On a robot claw for bamboo, one jaw is motor-driven, drives the opposite jaw and is locked by pawls. One toothed piece on that jaw does all three jobs. Datum: the jaw's pivot axis, with x along it, y toward the bamboo and z along the fingers.

- Motor pinion: 16 teeth, module 2, 20°, 48 mm away, at x = -9 to -1; 1.5 N m at stall.
- Opposite jaw: a matching sector on a pivot 42 mm away, at x = -33 to -23.5, turning 1:1.
- Pawls: two, each 4.8 mm thick, between x = -22.9 and -13.1, below the pivot at a radius of 33.5. They stand half a tooth apart and must catch every 2°.
- Travel: 10° in to 65° out; locking is needed from 10° in to 14° out.
- Seat: jaw plate at y = -1.5, beam underside at z = 14.5; M2.5 screws at x = -21 and -9, z = -2 and 10.
- A loaded finger puts 3.8 N m on either jaw.
- 4 a year.

Making all three sets of teeth in one piece keeps them in register and carries the opposite jaw's load straight into the lock.

The coupling teeth work hardest: 3.8 N m at 21 mm is 181 N. Module 3 with 14 teeth to the full circle suits the 42 mm centres. Over 9.5 mm of shared face it gives about 18 MPa at the root, and the 25° pressure angle thickens that root. Five teeth cover the travel. The motor side has 11 of 32 teeth, module 2.

Two pawls half a tooth apart and a 2° step mean a ratchet pitch of 4°. Its 13 teeth are 1.2 mm deep with flat radial faces, and the lock sees 3.8 / 0.033 = 115 N.

The core is cut to lie in the corner between plate and beam, with four heat-set inserts for the screws. It is solid PETG, printed with the large gear on the bed and all teeth upright, so that each profile is drawn within a layer. Four of the five coupling teeth then hang out past the layers below, by up to 8.7 mm, and need printed support; the face that it marks lies outside the 9.5 mm of mesh.

The part in CadQuery (millimetres):

```python
"""Drive sector."""

from math import acos, cos, degrees, pi, radians, sin, tan
import cadquery as cq

PUSH = 0.2
INSERT_ROOM = 1  # below a heat-set insert
STOUT_ANGLE = 25
JAW_MODULE, JAW_DRIVE_TEETH = 2, (16, 32)
COUPLING_MODULE, COUPLING_TEETH, COUPLING_TIP = 3, 14, 0.9
JAW_HALF = 6.5
BEAM_Z = (14.5, 24.5)
JAW_SEAT_Y = -1.5
SECTOR_X = (-33, -23, -9.5, -1)  # coupling gear, ratchet, drive gear
SECTOR_SCREW_X, SECTOR_SCREW_Z = (-21, -9), (-2, 10)
SECTOR_START, COUPLING_START, SECTOR_CORE_R = -45, -10, 15  # degrees from straight down
DRIVE_SECTOR_TEETH, COUPLING_SECTOR_TEETH = 11, 5
RATCHET_R, RATCHET_DEPTH, RATCHET_LAND, RATCHET_PITCH, RATCHET_FIRST, RATCHET_TEETH = 33.5, 1.2, 0.5, 4, -35.2, 13


def polar(radius, angle):
    return (radius * cos(radians(angle)), radius * sin(radians(angle)))


def block(xs, ys, zs):
    spans = (xs, ys, zs)
    return cq.Workplane().box(*(abs(b - a) for a, b in spans)).translate(tuple((a + b) / 2 for a, b in spans))


def across(x):
    """The plane that lies square to the shaft at x."""
    return cq.Workplane("YZ", origin=(x, 0, 0))


def half_tooth(radius, module, teeth, play, pressure=20):
    """Half the angle that an involute tooth takes up at a radius; play thins the tooth."""
    pitch, pressure = module * teeth / 2, radians(pressure)
    thick, angle = module * pi / 2 - play, acos(min(pitch * cos(pressure) / radius, 1))
    return degrees(thick / (2 * pitch) + tan(pressure) - pressure - tan(angle) + angle)


def sector(span, module, teeth, start, count, tip=1.0, root=1.25, play=0.15, pressure=20):
    """So many teeth of a jaw gear, from the gap that lies start degrees past straight down."""
    pitch, step = module * teeth / 2, 360 / teeth
    base, outer, inner = pitch * cos(radians(pressure)), pitch + module * tip, pitch - module * root
    radii = [base + (outer - base) * (k / 4) ** 1.5 for k in range(5)]
    halves = [half_tooth(r, module, teeth, play, pressure) for r in radii]

    angle = start - 90  # where the root arc begins
    outline = across(span[0]).lineTo(*polar(inner, angle))
    for k in range(count):
        middle = start - 90 + step * (k + 0.5)
        rise = [polar(r, middle - half) for r, half in zip(radii, halves)]
        fall = [polar(r, middle + half) for r, half in zip(radii, halves)][::-1]
        foot = middle - halves[0]
        outline = (
            outline.threePointArc(polar(inner, (angle + foot) / 2), polar(inner, foot))
            .lineTo(*rise[0])
            .spline(rise[1:], includeCurrent=True)
            .threePointArc(polar(outer, middle), fall[0])
            .spline(fall[1:], includeCurrent=True)
        )
        angle = middle + halves[0]
        outline = outline.lineTo(*polar(inner, angle))
    end = start - 90 + step * count
    outline = outline.threePointArc(polar(inner, (angle + end) / 2), polar(inner, end))
    return outline.close().extrude(span[1] - span[0])


def ratchet_teeth(first, count):
    """Corners of a row of ratchet teeth, whose steep faces stand at first degrees past straight down and on from there."""
    land, root = degrees(RATCHET_LAND / RATCHET_R), RATCHET_R - RATCHET_DEPTH
    tooth = ((root, land - RATCHET_PITCH), (RATCHET_R, -land), (RATCHET_R, 0), (root, 0))
    return [polar(r, first + RATCHET_PITCH * k + angle - 90) for k in range(count) for r, angle in tooth]


def sector_seat(piece, span, screw_xs):
    """The core of a sector, cut to lie in the corner between the jaw's plate and its beam."""
    low, top = -JAW_HALF - PUSH, BEAM_Z[0] - PUSH
    length = span[1] - span[0]
    core = across(span[0]).circle(SECTOR_CORE_R).extrude(length)
    corner = block(span, (JAW_SEAT_Y, JAW_HALF), (0, top))
    far = polar(2 * RATCHET_R, SECTOR_START - 90)
    seat = (
        across(span[0])
        .polyline([
            (JAW_SEAT_Y, low), (JAW_SEAT_Y, top), (JAW_HALF, top), (JAW_HALF, RATCHET_R),
            (far[0], RATCHET_R), far, (low, low),
        ])
        .close()
        .extrude(length)
    )
    inserts = (
        cq.Workplane("XZ", origin=(0, JAW_SEAT_Y, 0))
        .pushPoints([(x, z) for x in screw_xs for z in SECTOR_SCREW_Z])
        .circle((2.5 + 1) / 2)
        .extrude(-(6 + INSERT_ROOM))
    )
    return piece.union(core).union(corner).cut(seat).cut(inserts)


coupling = sector(
    SECTOR_X[:2], COUPLING_MODULE, COUPLING_TEETH, COUPLING_START, COUPLING_SECTOR_TEETH,
    tip=COUPLING_TIP, root=1.1, pressure=STOUT_ANGLE,
)
ratchet = (
    across(SECTOR_X[1])
    .polyline([
        (0, 0),
        polar(RATCHET_R - RATCHET_DEPTH, SECTOR_START - 90),
        *ratchet_teeth(RATCHET_FIRST, RATCHET_TEETH),
        polar(SECTOR_CORE_R, -45),
    ])
    .close()
    .extrude(SECTOR_X[2] - SECTOR_X[1])
)
drive = sector(SECTOR_X[2:], JAW_MODULE, JAW_DRIVE_TEETH[1], SECTOR_START, DRIVE_SECTOR_TEETH)

piece = coupling.union(ratchet).union(drive)
piece = sector_seat(piece, (SECTOR_X[0], SECTOR_X[3]), SECTOR_SCREW_X)
piece = piece.cut(block(SECTOR_X[:2], (-SECTOR_CORE_R, -JAW_HALF), (-SECTOR_CORE_R, SECTOR_CORE_R)))

result = piece
```
